Background: a racing drone carries a video transmitter of 37.8 x 44 x 14.4 mm and 37 g between its top and bottom plates. This part holds it there.

Datum: midway between the front standoffs, on the top plate's inner face; y toward the tail, z toward the bottom plate.

- Bottom plate at z = 30.
- Standoffs, 5 mm across, at (±12.5, 0) and (±12.5, 60.5).
- On the rear pair, other parts leave only z = 12.5 to 14 free.
- Above z = 22 the frame fills the space forward of y = 8. Behind that, 50 mm of width is free.
- The unit's cables leave at the front, its aerial lead at the back.
- It sheds 8 W and needs air.
- Full thrust loads it with 3.5 N; crashes must not throw it out.
- It must come out for repair once the top plate is off.
- 3,000 a year.

A soft sleeve needs no screws and cushions the unit, so I mould this in TPU with 1.5 mm walls.

The sleeve is 17.5 mm high: 14.4 mm of unit, two walls and 0.1 mm of play. It lies against the bottom plate. Its front eyes continue as sleeves 12.5 mm long down to the top plate, and 12.5 + 17.5 = 30 mm, so the two plates shut it in. The rear eyes are 1.5 mm thick, to fit the slot left on those standoffs.

The unit slides in from the tail past a 0.7 mm lip. Once the cradle is on its standoffs, the rear pair stands across the mouth, 4 mm behind the unit, and bars the way out in a crash.

For cooling, both broad faces have a 26 x 32 mm opening and both sides a 26 x 7 mm window. The bottom plate covers nearly all of the opening on its side, so the air reaches the unit mainly through the other one and the windows. A notch 15 mm wide at the front passes the cables. Mouth and side windows need slides in the mould.

The model, in CadQuery:

```python
"""Cradle. A sleeve round the video unit, which slides in from the tail; the tail standoffs then bar the mouth.
Its eyes slip over four standoffs, the front two as sleeves that reach the top plate.
The origin is the middle of the sleeve's face toward the top plate, at (0, 32, 12.5) from the brief's datum; the axes point the same way.
MID_POST_Y, TAIL_POST_Y and CRADLE_Y count from the frame's centre, 28 mm ahead of that datum."""

import cadquery as cq

ARM_T = 6
BODY_GAP = 30  # between bottom and top plate
POST_X, POST_D = 12.5, 5
MID_POST_Y = 28
TAIL_POST_Y = 88.5
MOTOR_H = 20
MOTOR_STUD = 13
DRAFT, WALL, SOFT_PLAY = 1, 1.5, 0.1
EYE_D, EYE_BORE, EYE_T = 8.2, POST_D + SOFT_PLAY, 3
SLEEVE_ROOT_D, SLEEVE_TIP_D = 8, 7.6
CRADLE_Y, CRADLE_H, CRADLE_EDGE, CRADLE_CORNER = 60, 17.5, 2.5, 4
CRADLE_WINDOW, CRADLE_WINDOW_AT = (26, 7), (-3, 9.5)
CRADLE_NOTCH, CRADLE_VENT, CRADLE_LIP = (15, 4.5), (26, 32), 0.7
VIDEO_UNIT = (37.8, 44, 14.4)
Z_SEAT = MOTOR_STUD
Z_ARM = Z_SEAT + MOTOR_H
Z_BOTTOM = Z_ARM + ARM_T
Z_TOP = Z_BOTTOM - BODY_GAP
Z_CRADLE = Z_BOTTOM - CRADLE_H


def pair(x, y):
    return [(-x, y), (x, y)]


def rounded(width, height, radius):
    return cq.Sketch().rect(width, height).vertices().fillet(radius)


FRONT_EYES = pair(POST_X, MID_POST_Y - CRADLE_Y)
TAIL_EYES = pair(POST_X, TAIL_POST_Y - CRADLE_Y)


def cradle_room():
    """The video unit's room in the cradle, and its mouth toward the tail, which is a lip's width smaller."""
    wide, long, high = VIDEO_UNIT
    room = (
        cq.Workplane("XY", origin=(0, 0, WALL))
        .placeSketch(rounded(wide + 2 * SOFT_PLAY, long + 2 * SOFT_PLAY, CRADLE_CORNER - WALL))
        .extrude(CRADLE_H - 2 * WALL)
        .faces(">Z")
        .edges()
        .chamfer(CRADLE_EDGE - 1)
    )
    mouth = (
        cq.Workplane("XZ", origin=(0, 0, WALL))
        .rect(wide - 2 * CRADLE_LIP, high - CRADLE_LIP, centered=(True, False))
        .extrude(-long - 2 * WALL - EYE_D)
    )
    return room.union(mouth)


def cradle_notch():
    """For the cables, at the video unit's front."""
    w, h = CRADLE_NOTCH
    return (
        cq.Workplane("XZ")
        .polyline([(w / 2, 0), (w / 2 - 1, h), (1 - w / 2, h), (-w / 2, 0)])
        .close()
        .extrude(VIDEO_UNIT[1] / 2 + 2 * WALL)
    )


def cradle_window():
    return (
        cq.Workplane("YZ", origin=(0, *CRADLE_WINDOW_AT))
        .placeSketch(rounded(*CRADLE_WINDOW, 2))
        .extrude(2 * VIDEO_UNIT[0], both=True)
    )


wide, long, _ = VIDEO_UNIT
cradle = (
    cq.Workplane("XY")
    .placeSketch(rounded(wide + 2 * WALL + 0.4, long + 2 * WALL + 0.4, CRADLE_CORNER))
    .extrude(CRADLE_H, taper=DRAFT / 2)
    .faces(">Z")
    .edges()
    .chamfer(CRADLE_EDGE)
)

for posts, toward, thick in ((FRONT_EYES, 1, EYE_T), (TAIL_EYES, -1, WALL)):  # eyes
    reach = abs(posts[0][1]) - long / 2
    eyes = cq.Workplane("XY").pushPoints(posts).circle(EYE_D / 2).extrude(thick)
    webs = (
        cq.Workplane("XY")
        .pushPoints([(x, y + toward * reach / 2) for x, y in posts])
        .rect(EYE_D, reach)
        .extrude(thick)
    )
    cradle = cradle.union(eyes.union(webs))

sleeve_h = Z_CRADLE - Z_TOP
for x, y in FRONT_EYES:
    sleeve = cq.Solid.makeCone(
        SLEEVE_ROOT_D / 2, SLEEVE_TIP_D / 2, sleeve_h, pnt=cq.Vector(x, y, 0), dir=cq.Vector(0, 0, -1)
    )
    cradle = cradle.union(cq.Workplane(obj=sleeve))

bores = (
    cq.Workplane("XY", origin=(0, 0, -sleeve_h))
    .pushPoints(FRONT_EYES + TAIL_EYES)
    .circle(EYE_BORE / 2)
    .extrude(sleeve_h + EYE_T)
)
vent = cq.Workplane("XY").placeSketch(rounded(*CRADLE_VENT, 2)).extrude(CRADLE_H)

result = cradle.cut(bores).cut(cradle_room()).cut(cradle_notch()).cut(cradle_window()).cut(vent)
```
